Something has to keep a guide wheel on the lower end of its stud. The wheel's inner ring has a 12 mm bore and an 18 mm outside, and stands 0.4 mm beyond the stud's end face, which has an M6 thread in its centre. Just outside the ring, the wheel's seal and rim turn past it. When the carriage is pushed sideways, the wheel pulls down on this part with up to 530 N. In the covered version a cover's floor passes 6.5 mm below the ring. The quantity is 1,600 a year, for dry indoor use.

A round disc with one central screw does the job, turned and parted off from bar in free-cutting steel, which suits 1,600 small pieces. Its diameter equals the inner ring's 18 mm: it clamps the full face of the ring from 12 mm outward and touches nothing that turns. Because the stud ends 0.4 mm short, the screw's force goes into the ring and not into the stud.

The thickness follows from the screw. An M6 countersunk head needs a cone about 3.4 mm deep, so 5 mm leaves 1.6 mm of straight hole beneath it, and the head ends flush. That leaves 1.5 mm to the cover's floor, where a projecting head would strike. The lower edge has a 0.5 mm chamfer.

The model, in CadQuery:

```python
"""Wheel retainer, drawn upside down: the face against the wheel's inner ring is z = 0, and the screw's head is at the top."""

import cadquery as cq

CLEARANCE = {3: 3.4, 4: 4.5, 5: 5.5, 6: 6.6}
COUNTERSINK = {3: 6.72, 4: 8.96, 6: 13.44}  # for ISO 10642
LEAD_IN = 0.5
RETAINER_D, RETAINER_T = 18, 5

result = (
    cq.Workplane("XY")
    .circle(RETAINER_D / 2)
    .extrude(RETAINER_T)
    .faces(">Z")
    .edges()
    .chamfer(LEAD_IN)
    .faces(">Z")
    .workplane(origin=(0, 0, RETAINER_T))
    .cskHole(CLEARANCE[6], COUNTERSINK[6], 90)
)
```
